An NH size 1 fuse, 250 A at 690 V, plugs into two clips on this insulating base, which must also centre the fuse and stop its blades 61.8 mm above the earthed pan below. From the base's centre, in mm, the pan has M6 threads at (-12.5, 15) and (12.5, -15); two copper terminals, 56 wide at their bolts but only 20 at their clips, seat 30 above the pan, with M10 bolts at ±87.5 whose 16 mm hexagon heads lie underneath, 4.2 mm screws at ±68.5 and at ±87.5, 21 to either side, and 24 mm long clips at ±52, with 1.5 mm thick, 35 mm wide springs and 7 mm rivet heads 12 apart under the terminals. The fuse's body is 75 long, gives off 23 W in air near 60 °C and takes 160 N to pull out; there is room for 64 across, and 6,000 bases are needed a year.

At 6,000 a year, with this many seats and pockets, the base is moulded. Flame-retardant glass-filled polyamide suits the heat and the 690 V.

It is a hollow box, 206 x 60 mm, with 3 mm walls and 1° of draft. The terminals lie on pads raised by 1.5 mm, which is just the room that the springs need beneath them. Holes clear the rivet heads, and hexagon pockets keep the M10 bolts from turning.

Two cross walls stand 75.6 mm apart and centre the fuse's body. Their tops are at 61.8 mm and stop the blades. Cheeks of the same height screen the lower part of the clips from the sides.

The pan screws sit in deep wells, 20 mm from the nearest clip, because their heads are earthed.

Pulling the fuse puts 80 N on each clip. Prying about the pad's outer end, that is 80 x 49/32.5 = 120 N if the inner screw held alone. It has a 12.5 mm deep pilot hole, and two more screws help it.

The part in CadQuery (millimetres):

```python
"""Fuse base. Cheeks guard the clips. The walls between them centre the fuse's body and seat its blades."""

import math

import cadquery as cq

BAR_T = 4.76
WALL, DRAFT, FINE, PILOT_D, PILOT_L = 3, 1, 0.5, 3.5, 12.5
ROOT = 1.25
W = 600
H = 400
CLIP_L = 24
CLIP_H = 47
FUSE_SPRING_T = 1.52
RIVET_PITCH = 12
FIX = 16.5
BASE_L = 206
BASE_W = 60
BASE_H = 30
HEAD_POCKET = 7
NH1_BODY, NH1_GAP, NH1_STUDS, NH1_HOLES = 75, 80, 175, [(-12.5, 15), (12.5, -15)]  # IEC 60269-2 NH1 base
FUSE_CLIP = (NH1_GAP + CLIP_L) / 2
TERMINAL_W, SIDE_SCREWS = 56, [(s * NH1_STUDS / 2, y) for s in (1, -1) for y in (-21, 21)]  # they leave room for a palm 33 wide
WIPE = 20


def inside_corners(part, z=None):
    """A moulding's sharp inside edges: all of them, or those that lie at one level."""
    shape = part.val()

    def hollow(edge):
        at = edge.positionAt(0.5)
        if z is not None and abs(at.z - z) > 0.01:
            return False
        normals = [face.normalAt(at) for face in edge.ancestors(shape, "Face").Faces()]
        return normals[0].dot(normals[-1]) < 0.9 and shape.isInside(at + (normals[0] - normals[-1]) * 0.02)

    return part.edges().filter(hollow)


def level_plane(z):
    return cq.Workplane("XY", origin=(0, 0, z))


def rounded_rectangle(length, width, radius):
    return cq.Sketch().rect(length, width).vertices().fillet(radius)


def circles(places, d):
    return cq.Sketch().push(places).circle(d / 2).reset()


def hexagons(places, flats, radius):
    r = flats / 2 / math.cos(math.radians(30))
    corners = [(r * math.cos(math.radians(a)), r * math.sin(math.radians(a))) for a in range(30, 390, 60)]
    return cq.Sketch().push(places).polygon(corners + corners[:1]).reset().vertices().fillet(radius).reset()


def bosses(outlines, level, depth):
    """Bosses that hang from a ceiling at this level, with their roots rounded."""
    hanging = level_plane(level).placeSketch(outlines).extrude(-depth, taper=FINE)
    p = level_plane(level).rect(W, H).extrude(WALL).union(hanging)
    return inside_corners(p).fillet(ROOT)


def plinth(length, width, height, wells, pads, pad_size, clips, screws, spring_t, bolts):
    """A hollow insulating base. Bars lie on its pads, their springs on its deck, their rivets in its holes, the M10 heads in its pockets."""
    deck = height - spring_t
    ceiling = deck - WALL
    outside = cq.Workplane().placeSketch(rounded_rectangle(length, width, 5)).extrude(deck, taper=DRAFT)
    cavity = (
        cq.Workplane()
        .placeSketch(rounded_rectangle(length - 2 * WALL, width - 2 * WALL, 2))
        .extrude(ceiling, taper=DRAFT)
    )
    p = outside.cut(cavity)
    p = inside_corners(p).fillet(ROOT)
    p = (
        p.union(bosses(circles(wells, 19.5), ceiling, ceiling))
        .union(bosses(circles(screws, 9), ceiling, PILOT_L + 1.5 - WALL))
        .union(bosses(hexagons(bolts, 21.5, WALL), ceiling, HEAD_POCKET - spring_t))
        .intersect(outside)
    )
    p = p.cut(level_plane(deck).placeSketch(circles(wells, 14.5)).extrude(-ceiling, taper=FINE))
    p = inside_corners(p, WALL).fillet(0.8)
    p = p.union(level_plane(deck).pushPoints(pads).rect(*pad_size).extrude(spring_t))
    p = p.cut(level_plane(height).placeSketch(circles(screws, PILOT_D)).extrude(-PILOT_L, taper=FINE))
    p = p.cut(level_plane(height).placeSketch(hexagons(bolts, 16.4, 0.7)).extrude(-HEAD_POCKET, taper=FINE))
    p = inside_corners(p, height - HEAD_POCKET).fillet(0.5)
    rivets = [(x + s * RIVET_PITCH / 2, y) for x, y in clips for s in (-1, 1)]
    p = p.cut(cq.Workplane().pushPoints(wells).circle(7 / 2).extrude(height))
    return p.cut(cq.Workplane().pushPoints(rivets).circle(7.6 / 2).extrude(height))


def make_neutral_base(pad_w, side_screws):
    def ends(x):
        return [(-x, 0), (x, 0)]
    screws = [*ends(FUSE_CLIP + FIX), *side_screws]
    return plinth(BASE_L, BASE_W, BASE_H, NH1_HOLES, ends(83), (36, pad_w), ends(FUSE_CLIP), screws, FUSE_SPRING_T, ends(NH1_STUDS / 2))


room, span, seat, deck = NH1_BODY + 0.6, 42, 1.9, BASE_H - FUSE_SPRING_T
back, inner, outer = room / 2, span / 2 - 2.5 / 2, span / 2 + 2.5 / 2
walls = (
    cq.Sketch()
    .polygon([
        (back, -outer),
        (back + CLIP_L, -outer),
        (back + CLIP_L, -inner),
        (back + seat, -inner),
        (back + seat, inner),
        (back + CLIP_L, inner),
        (back + CLIP_L, outer),
        (back, outer),
        (back, -outer),
    ])
    .vertices(">>X[1]")
    .fillet(ROOT + 0.25)
    .reset()
)
cheeks = level_plane(deck).placeSketch(walls).extrude(FUSE_SPRING_T + BAR_T + CLIP_H - WIPE, taper=FINE)

p = make_neutral_base(TERMINAL_W - 4, SIDE_SCREWS)
p = p.union(cheeks).union(cheeks.rotate((0, 0, 0), (0, 0, 1), 180))
p = inside_corners(p, deck).filter(lambda e: abs(e.Center().x) < FUSE_CLIP + CLIP_L / 2).fillet(ROOT)
# flat seats for the springs
p = p.cut(level_plane(deck).pushPoints([(-FUSE_CLIP, 0), (FUSE_CLIP, 0)]).rect(CLIP_L + 0.4, 28).extrude(ROOT))

result = p
```
